A satellite receiver sits in an aircraft's left wing, on a cover that closes a hole in the lower skin. This part sits inside the skin round that hole and holds the cover's screws.

Datum: centre of the opening; x along the wing, depth inward from the skin's outside.

- Opening: 72 x 36 mm, 6 mm corner radii, in a gently curved skin 1 mm thick.
- Two wooden webs run along the wing in front of and behind the opening, 48 mm apart.
- Cover: two countersunk M3 screws at x = ±28 on the centreline. Round each is a boss 8.4 mm in diameter that ends 3 mm deep.
- The receiver, 34 mm along x and 28 mm wide, must pass through with the cover.
- The cover comes off for service many times.
- The receiver contains a compass, so this part must not be magnetic.
- Quantity: 30 a year.

The ledge is a thin frame that follows a curved skin and has deep seats for threads. Powder-printed PA12 makes that in one piece, bonds to the skin and is not magnetic.

The frame is 1.6 mm thick. It reaches 5 mm outward from the opening for the bond and 2 mm inward as a stop for the cover. That makes it 46 mm wide, which fits between the webs with about 1 mm at each side.

Repeated opening would wear threads in nylon, so each screw gets a heat-set M3 insert of brass. Its top lies 3 mm deep, at the floor of a 9 mm recess, so the cover's boss lands on the nylon floor and on the insert's rim, of which it covers 0.3 mm all round. A post 8.4 mm across surrounds the insert down to 9 mm, and a wider pad, 17 mm across, ties it to the frame.

The pads leave 39 mm clear between them and the frame leaves 32 mm across. The 34 x 28 mm receiver therefore passes with at least 2 mm on every side.

The model, in CadQuery:

```python
"""Receiver ledge, built in the wing's frame: x outboard from the wing's root, y aft from the leading edge at the root, z up.
The centre of the opening, on the skin's outside, lies at about (1090, 150.6, -10.9). The opening is turned 4.3 degrees about z, and depth runs up."""

import math
import cadquery as cq

GLUE = 0.15
LEDGE_OUT = 5
LEDGE_IN = 2
LEDGE_T = 1.6
BOSS_DEPTH = 3
WING_SPAN, DIHEDRAL, WING_WALL = 1408, 2, 1
WING_ROWS = (0, 0, 266, 25, 16, 1), (WING_SPAN, 130, 316, 15.5, 9.5, 1)
FRONT_SPAR_AT = 0.12
FRONT_SPAR_T = 3
MAIN_SPAR_T = 6
RECEIVER_X = 1090
RECEIVER_Z = -9
RECEIVER_BAY = (72, 36)
RECEIVER_SCREWS = (-28, 28)
CORNER_R = 6
SPAR_Y = 80
SPAR_Z = 4
SPAR_SWEEP = 4.3
SPAR_TUBE = 25


def post(place, d, z0, z1):
    return place.workplane(offset=z0).circle(d / 2).extrude(z1 - z0)


def row(x):
    root, tip = WING_ROWS
    return [a + (b - a) * x / WING_SPAN for a, b in zip(root, tip)]


def chord(x, share):
    lead, trail = row(x)[1:3]
    return lead + share * (trail - lead)


def outside(x, a):
    """The wing's underside; a runs from the leading edge (0) to the trailing edge (1)."""
    bottom = row(x)[4]
    s = a * a
    thickness = 2.969 * math.sqrt(s) - 1.26 * s - 3.516 * s**2 + 2.843 * s**3 - 1.036 * s**4  # NACA four-digit form
    return cq.Vector(x, chord(x, s), -(bottom * thickness + 0.4 * s))


def normal(x, a):
    u = outside(x + 0.05, a) - outside(x - 0.05, a)
    v = outside(x, a + 0.001) - outside(x, a - 0.001)
    return v.cross(u).normalized()


def point(x, a, depth=0):
    return outside(x, a) - normal(x, a) * depth


def place(x, y):
    lead, trail = row(x)[1:3]
    return math.sqrt(max(y - lead, 0) / (trail - lead))


def seat(x, y):
    """A place on the skin, its Z pointing out."""
    a = place(x, y)
    return cq.Workplane(cq.Plane(origin=point(x, a), normal=normal(x, a)))


def curve(x, places, depth, flat):
    points = [point(x, a, depth) for a in places]
    if flat:
        points = [cq.Vector(x, p.y, p.z) for p in points]
    return cq.Edge.makeSpline(points, parameters=list(range(len(points))))


def layer(corners, outer, inner, margin=12, steps=12):
    """The layer between two depths, a little larger than the corners."""
    x0, x1 = min(x for x, _ in corners) - margin, max(x for x, _ in corners) + margin
    places = [place(x + i * margin, y + j * margin) for x, y in corners for i in (-0.7, 0.7) for j in (-0.7, 0.7)]
    first, last = min(places), max(places)
    places = [first + (last - first) * k / 9 for k in range(10)]
    wires = []
    for k in range(steps + 1):
        a, b = (curve(x0 + (x1 - x0) * k / steps, places, depth, k in (0, steps)) for depth in (outer, inner))
        wires.append(cq.Wire.assembleEdges([
            a,
            cq.Edge.makeLine(a.endPoint(), b.endPoint()),
            b,
            cq.Edge.makeLine(b.startPoint(), a.startPoint()),
        ]))
    return cq.Workplane(obj=cq.Solid.makeLoft(wires))


def main_spar_y(x):
    """Where the main spar's centre line passes the plane at x."""
    line = (
        cq.Location((0, SPAR_Y, SPAR_Z))
        * cq.Location((0, 0, 0), (0, 1, 0), DIHEDRAL)
        * cq.Location((0, 0, 0), (0, 0, 1), SPAR_SWEEP)
        * cq.Location((0, 0, 0), (0, 1, 0), -DIHEDRAL)
        * cq.Location((0, (SPAR_TUBE + MAIN_SPAR_T) / 2 + GLUE, 0))
    )
    start = line.toTuple()[0]
    end = (line * cq.Location((1, 0, 0))).toTuple()[0]
    return start[1] + (end[1] - start[1]) * (x - start[0]) / (end[0] - start[0])


# The opening between front and main spar that the satellite receiver goes in by
RECEIVER_Y = (chord(RECEIVER_X, FRONT_SPAR_AT) + main_spar_y(RECEIVER_X) - (MAIN_SPAR_T - FRONT_SPAR_T) / 2) / 2
sweep = math.radians(SPAR_SWEEP)
ON_RECEIVER = cq.Plane(
    origin=(RECEIVER_X, RECEIVER_Y, RECEIVER_Z),
    xDir=(math.cos(sweep), math.sin(sweep), 0),
    normal=(0, 0, 1),
)


def flat(points):
    """Points of the opening's frame, in the wing's x and y."""
    return [ON_RECEIVER.toWorldCoords((x, y, 0)).toTuple()[:2] for x, y in points]


def prism(grow):
    """The opening with round corners, grown or shrunk all round."""
    length, width = (size + 2 * grow for size in RECEIVER_BAY)
    return (
        cq.Workplane(ON_RECEIVER)
        .rect(length, width)
        .extrude(150, both=True)
        .edges("|Z")
        .fillet(CORNER_R + grow)
    )


# The frame that is bonded behind an opening and carries its cover
x, y = (size / 2 for size in RECEIVER_BAY)
corners = flat([(-x, -y), (x, -y), (x, y), (-x, y)])
result = (
    layer(corners, WING_WALL + GLUE, WING_WALL + GLUE + LEDGE_T)
    .intersect(prism(LEDGE_OUT))
    .cut(prism(-LEDGE_IN))
)

# A pad and an insert's seat under each screw
top = WING_WALL + GLUE + 0.3
for screw in flat([(u, 0) for u in RECEIVER_SCREWS]):
    at = seat(*screw)
    result = (
        result
        .union(post(at, 17, -top - LEDGE_T - 0.1, -top - 0.2))
        .union(post(at, 12, -BOSS_DEPTH - 1.5, -top - 0.3))
        .union(post(at, 8.4, -BOSS_DEPTH - 6, -top - 0.3))
        .cut(post(at, 9, -BOSS_DEPTH, 1))
        # The seat of an M3 heat-set insert
        .cut(post(at, 4, -BOSS_DEPTH - 4, -BOSS_DEPTH))
        .cut(post(at, 3.4, -BOSS_DEPTH - 6.5, -BOSS_DEPTH))
    )
```
